Two of these hold the steel handle on a tempered glass lid, and they are closed after the glass is in place. From below, each passes through:

- a steel washer, 12 mm across and 1.6 mm thick, bore 6.4 mm;
- a rubber washer, 3 mm thick when free, bore 6 mm;
- the glass, 4 mm thick, hole 8 mm;
- a rubber pad, 2 mm thick when free, whose collar lines the hole down to 6 mm;
- the handle's foot, 4 mm thick, hole 4.2 mm, flat on top.

Requirements:

- Squeeze both rubbers by 10 to 25 %, the same on every lid.
- Let no closing force reach the glass.
- Hold 25 N of upward pull.
- Stand steam and 180 °C above food.
- 100,000 a year.

A plain rivet would press the whole stack together and load the glass. This one has a shoulder that stops against the underside of the foot, so the closing force runs through metal only.

The shoulder's length sets the squeeze. At 20 % the rubbers shrink to 2.4 and 1.6 mm, so it is 1.6 + 2.4 + 4 + 1.6 = 9.6 mm long. It is 6 mm thick, to fit the bores. Above it a 4.2 mm shank fills the hole in the foot, leaving a ledge 0.9 mm wide to bear on it.

The head is a low dome, 10 mm across, which covers the washer's bore. The tail is spread to 7 mm across and 2.2 mm high.

Aluminium 5052 heads well from wire and spreads at low force. An orbital riveter closes it without shortening the shoulder. The pull makes only 25 / 13.9 = 1.8 MPa in the shank.

The model, in FreeCAD:

```python
"""Lid rivet."""

import math

import FreeCAD as App
import Part
from FreeCAD import Vector

foot_t = 4
head_d, head_h, head_rim = 10, 2.2, 0.6
tail_bulge = 0.6
glass_t = 4
lid_tail_d, lid_tail_h = 7, 2.2
pad_t = 2
lid_hole_d = 4.2
shoulder_d = 6
washer_t = 1.6
soft_t = 3
squeeze = 0.2  # share by which the rivet's shoulder lets pad and soft washer be squeezed; pad_t and soft_t are their free thicknesses
foot_lift = pad_t * (1 - squeeze)
under_glass = glass_t + soft_t * (1 - squeeze)
lid_shoulder = foot_lift + under_glass + washer_t
tail_d = lid_tail_d
tail_h = lid_tail_h

# domed head: a sphere centred on the axis
dome_h = head_h - head_rim
dome_r = ((head_d / 2) ** 2 + dome_h**2) / (2 * dome_h)
half_angle = math.asin(head_d / 2 / dome_r) / 2
dome_mid = Vector(dome_r * math.sin(half_angle), 0, -head_h + dome_r * (1 - math.cos(half_angle)))

z = lid_shoulder + foot_t  # underside of the tail

dome = Part.Arc(Vector(0, 0, -head_h), dome_mid, Vector(head_d / 2, 0, -head_rim)).toShape()
shank = Part.makePolygon([
    Vector(head_d / 2, 0, -head_rim),
    Vector(head_d / 2, 0, 0),
    Vector(shoulder_d / 2, 0, 0),
    Vector(shoulder_d / 2, 0, lid_shoulder),
    Vector(lid_hole_d / 2, 0, lid_shoulder),
    Vector(lid_hole_d / 2, 0, z),
    Vector(tail_d / 2 - tail_bulge, 0, z),
])
tail = Part.Arc(
    Vector(tail_d / 2 - tail_bulge, 0, z),
    Vector(tail_d / 2, 0, z + tail_h / 2),
    Vector(tail_d / 2 - tail_bulge, 0, z + tail_h),
).toShape()
closing = Part.makePolygon([
    Vector(tail_d / 2 - tail_bulge, 0, z + tail_h),
    Vector(0, 0, z + tail_h),
    Vector(0, 0, -head_h),
])

profile = Part.Face(Part.Wire([dome] + shank.Edges + [tail] + closing.Edges))
result = profile.revolve(Vector(0, 0, 0), Vector(0, 0, 1), 360)
Part.show(result)
```
